An amplifier on a circuit board measures currents down to 0.75 nA in the same case as a mains transformer and relays, and it needs an earthed screen over a 30 mm square of board with parts up to 10 mm tall. From the centre of that square, a coaxial jack begins 22.8 mm to the rear and the case wall is 25 mm to the left, while the lid is 69 mm above the board. The screen joins the board's ground along its foot, sees no load beyond handling, and is needed 2,000 times a year.

Stray electric fields are the trouble here, so any closed metal skin tied to ground will do, and it must take solder. I use 0.3 mm steel, tinned after folding. It is cut flat as a cross and folded over a mandrel into a five-sided box, so there is no drawing die to pay for.

The box is 32 mm square outside and 12 mm high. Inside that leaves 31.4 mm and 11.7 mm, clear of the parts, and the jack is still 6.8 mm away.

Each wall is 30.2 mm wide, a little short of the corner, so neighbouring walls don't collide as they fold. The upright slits this leaves are under 1 mm wide, which matters little at the slow signals measured here. The walls end in straight edges that sit on the board and are soldered to its ground.

CAD program (build123d, mm):

```python
"""Shield can, drawn upside down: its roof lies on z = 0, and the foot that meets the board is at the top."""

from build123d import *

BEND_R = 1.2
CAN_W = 32
CAN_SIDE = 30.2
CAN_H = 12
CAN_T = 0.3
ON = (Align.CENTER, Align.CENTER, Align.MIN)


def channel(width, height, t, r=BEND_R):
    """Section of a sheet bent to a U, standing on its web."""
    with BuildSketch() as section:
        RectangleRounded(width, 2 * height, r + t, align=ON[1:])
        offset(amount=-t, mode=Mode.SUBTRACT)
        Rectangle(width, height, align=ON[1:], mode=Mode.INTERSECT)
    return section.sketch


with BuildPart() as can:
    for plane in (Plane.XZ, Plane.YZ):
        with BuildSketch(plane):
            add(channel(CAN_W, CAN_H, CAN_T, CAN_T))
        extrude(amount=CAN_SIDE / 2, both=True)

result = can.part
```
